A frameless motor drives a hollow reducer, and this part joins its rotor to the reducer's input. Distances run from the input's end face towards the motor's rear.
- Reducer input: Ø42 over its last 5.6 mm, six M3 threads 4.5 deep on Ø35.5.
- Rotor: a steel magnet ring, bore 51, from 1.5 to 18.5.
- Rear bearing: 50 × 65 × 7, from 24.5 to 31.5.
- Encoder ring: bore 28, outside 52, seated at 35.5, six M3 screws on Ø40. A loose spacer fills the room between it and the bearing.
- Through the middle: on one axis, a Ø23 tube that turns with the reducer's output; on the other, a Ø25 plug for a brake.
- Up to 2,000 rpm and 1.5 N m, reversing.
- 80 a year.

Everything on this shaft is steel, so C45 keeps the fits as the motor warms, and it takes a ground journal. It is turned, with the journal ground last.

A recess of Ø42.03, 4.5 deep, centres it on the reducer. The rotor is bonded on a Ø50.97 seat against a Ø55 collar, and the other side of that collar is the bearing's shoulder, with a groove for the grinding wheel. The journal runs on to the encoder's face, so the spacer sits on it too. A 3 mm pilot of Ø27.97 centres the ring.

The bore is 25, which leaves 1 mm round the tube and takes the plug. Six M3 screws hold it to the reducer. Their heads sink deep, leaving 12 mm of grip, so M3 × 16 reach 4 mm into the input. At 1.5 N m each carries about 14 N. The ring's threads lie between them.

CAD program (build123d, mm):

```python
"""Rotor shaft. z runs towards the motor's rear, and the input's end face lies at z = 33.5."""

import math
from functools import cache
from typing import NamedTuple
from build123d import *

FIT = 0.03  # play of a pilot, off the shaft
K5 = 0.01  # interference of a ground journal in its bearing
RUN_OUT, RUN_OUT_DEPTH = 1.5, 0.25  # groove for the grinding wheel at a journal's shoulder
LEAD = 0.5  # lead-in chamfer
BREAK = 0.3  # broken edge
THREAD_PITCH = {2.5: 0.45, 3: 0.5, 4: 0.7, 5: 0.8, 6: 1}  # ISO 261 coarse
CLEARANCE = {2.5: 2.9, 3: 3.4, 4: 4.5, 5: 5.5, 6: 6.6}  # ISO 273 medium
COUNTERBORE = {3: 6, 4: 8, 5: 9.5, 6: 11}
COUNTERSINK = 2.24  # head of ISO 10642, in diameters
INPUT_D, INPUT_END, INPUT_PCD = 42, 33.5, 35.5
STACK = 13
ROTOR_BORE = 51
ROTOR_OVER = 2
REAR_BORE = 50
MOTOR_RING = (52, 28, 40)
RING_H = 10
HEAD_H = 12
HEAD_DROP = (HEAD_H - RING_H) / 2
HOUSING_L = 60
HOUSING_POCKET = 29
STATOR_Z = 37
SHIELD_T = 8
SHIELD_SPIGOT = 2
SHIELD_FACE, REAR_Z = HOUSING_L + SHIELD_T, HOUSING_L - SHIELD_SPIGOT
ROTOR_SHAFT_BORE = 25
ROTOR_COLLAR = 55
ROTOR_GRIP = 12
RING_PILOT = 3
ROTOR_COLLAR_Z, MOTOR_RING_Z = STATOR_Z + STACK + ROTOR_OVER, SHIELD_FACE + HEAD_DROP
STUB_Z = MOTOR_RING_Z + RING_PILOT
DOWN = (Align.CENTER, Align.CENTER, Align.MAX)


class Holes(NamedTuple):
    """Like holes. Each place lies on a hole's mouth, with z pointing out of it."""
    kind: str
    size: float
    places: list
    depth: float
    sink: float = 0


def polar(r, angle):
    return r * math.cos(math.radians(angle)), r * math.sin(math.radians(angle))


def circle(pcd, count, start=0):
    return [polar(pcd / 2, start + 360 * k / count) for k in range(count)]


def on_top(z, points):
    return [Pos(x, y, z) for x, y in points]


def counterbored(m, places, depth, sink=None):
    return Holes("counterbored", m, places, depth, sink or m + 0.5)


def core_depth(holes):
    """The tapping drill goes three pitches past a blind thread."""
    return holes.depth + 3 * THREAD_PITCH[holes.size]


def drill(*patterns):
    """Cuts the holes into the part that is being built."""
    for h in patterns:
        with Locations(*h.places):
            d = CLEARANCE[h.size] if h.kind in ("clearance", "counterbored", "countersunk") else h.size
            Cylinder(d / 2, h.depth, align=DOWN, mode=Mode.SUBTRACT)
            if h.kind == "tapped":
                Cylinder((d - THREAD_PITCH[d]) / 2, core_depth(h), align=DOWN, mode=Mode.SUBTRACT)
            if h.kind == "counterbored":
                Cylinder(COUNTERBORE[h.size] / 2, h.sink, align=DOWN, mode=Mode.SUBTRACT)
            if h.kind == "countersunk":
                Cone(d / 2, COUNTERSINK * h.size / 2, (COUNTERSINK * h.size - d) / 2, align=DOWN, mode=Mode.SUBTRACT)
            if h.kind in ("reamed", "reamed through"):
                Cone(d / 2, d / 2 + BREAK, BREAK, align=DOWN, mode=Mode.SUBTRACT)


def bevelled(section):
    """The outline (radius, z) of a section whose corners are (diameter, z) or (diameter, z, chamfer)."""
    corners, outline = [Vector(c[0] / 2, c[1]) for c in section], []
    for k, (c, here) in enumerate(zip(section, corners)):
        sides = (corners[k - 1], corners[(k + 1) % len(corners)])
        outline += [here + (side - here).normalized() * c[2] for side in sides] if len(c) > 2 else [here]
    return [(p.X, p.Y) for p in outline]


def half_section(section):
    with BuildSketch(Plane.XZ) as sketch:
        with BuildLine():
            Polyline(bevelled(section), close=True)
        make_face()
    return sketch.sketch


def run_out(d, z):
    """The groove in a journal that rises from its shoulder at z."""
    return [(d - 2 * RUN_OUT_DEPTH, z), (d + 1, z), (d + 1, z + RUN_OUT), (d - 2 * RUN_OUT_DEPTH, z + RUN_OUT)]


INPUT_CIRCLE = circle(INPUT_PCD, 6)
ROTOR_SECTION = [(INPUT_D + FIT, HOUSING_POCKET, LEAD), (ROTOR_BORE - FIT, HOUSING_POCKET, LEAD), (ROTOR_BORE - FIT, ROTOR_COLLAR_Z), (ROTOR_COLLAR, ROTOR_COLLAR_Z, BREAK),
                 (ROTOR_COLLAR, REAR_Z, BREAK), (REAR_BORE + K5, REAR_Z), (REAR_BORE + K5, MOTOR_RING_Z, LEAD), (MOTOR_RING[1] - FIT, MOTOR_RING_Z), (MOTOR_RING[1] - FIT, STUB_Z, BREAK),
                 (ROTOR_SHAFT_BORE, STUB_Z, BREAK), (ROTOR_SHAFT_BORE, INPUT_END, BREAK), (INPUT_D + FIT, INPUT_END)]
ROTOR_HOLES = counterbored(3, on_top(MOTOR_RING_Z, INPUT_CIRCLE), MOTOR_RING_Z - INPUT_END, MOTOR_RING_Z - INPUT_END - ROTOR_GRIP)
ROTOR_RING_THREADS = Holes("tapped", 3, on_top(MOTOR_RING_Z, circle(MOTOR_RING[2], 6, 30)), 6.5)


@cache
def make_rotor_shaft():
    with BuildPart() as shaft:
        revolve(half_section(ROTOR_SECTION))
        revolve(half_section(run_out(REAR_BORE, REAR_Z)), mode=Mode.SUBTRACT)
        drill(ROTOR_HOLES, ROTOR_RING_THREADS)
    return shaft.part


result = make_rotor_shaft()
```
